Switches outside an air gripper sense a ring magnet that travels with each piston. This part carries that magnet and strikes the end stop. Datum: the striking face.
- It slides on a 6.97 mm spigot and is clamped with 5 kN between a 9.97 mm rod shoulder, at the datum, and the piston, 7.5 mm behind it.
- The shoulder has a 0.3 mm root radius.
- Magnet: 14 x 10 x 3 mm, brittle, magnetised along its axis. It must carry no clamp load.
- Stop: urethane ring, 15 mm outside and 11 mm inside.
- The joint to the piston sees 7.6 N m of bending and must stay shut.
- Cylinder bore 20 mm; air must pass freely.
- 400 pieces a year.

The clamp load has to go past the magnet, so a hub runs the full 7.5 mm from shoulder to piston and the magnet rides round it. The hub is 9.85 mm in diameter, which fits the magnet's bore. The flange is 4.35 mm thick and leaves 3.15 mm for a 3 mm magnet, so the magnet is captive but never squeezed.

With 5 kN on a ring 9.85 mm outside and, at the piston's chamfer, 7.6 mm inside, the joint opens at 5,000 x (9.85² + 7.6²)/(8 x 9.85) = 9.8 N m, above the 7.6 asked.

A 14.5 mm flange covers the magnet and lands on most of the stop ring, with 2.75 mm left all round for air. Brass C360 does not draw the magnet's field away from the switch and turns quickly from bar. The bore's edge at the striking face is chamfered 0.3 mm to clear the shoulder's radius.

The model, in CadQuery:

```python
"""Magnet holder. The face that meets the bumper is z = 0; the hub bears on the piston."""

import cadquery as cq

EDGE = 0.3  # edge break
SPIGOT_D = 7
HOLDER_D, HOLDER_L = 14.5, 7.5
MAGNET_BORE = 10
MAGNET_T = 3
MAGNET_PLAY = 0.15
HOLDER_HUB_D, HOLDER_FLANGE = MAGNET_BORE - MAGNET_PLAY, HOLDER_L - MAGNET_T - MAGNET_PLAY

holder = (
    cq.Workplane("XY")
    .circle(HOLDER_D / 2)
    .extrude(HOLDER_FLANGE)
    .faces(">Z")
    .workplane()
    .circle(HOLDER_HUB_D / 2)
    .extrude(HOLDER_L - HOLDER_FLANGE)
    .faces(">Z")
    .workplane()
    .hole(SPIGOT_D)
    .faces("<Z")
    .edges()
    .chamfer(EDGE)
)

result = holder
```
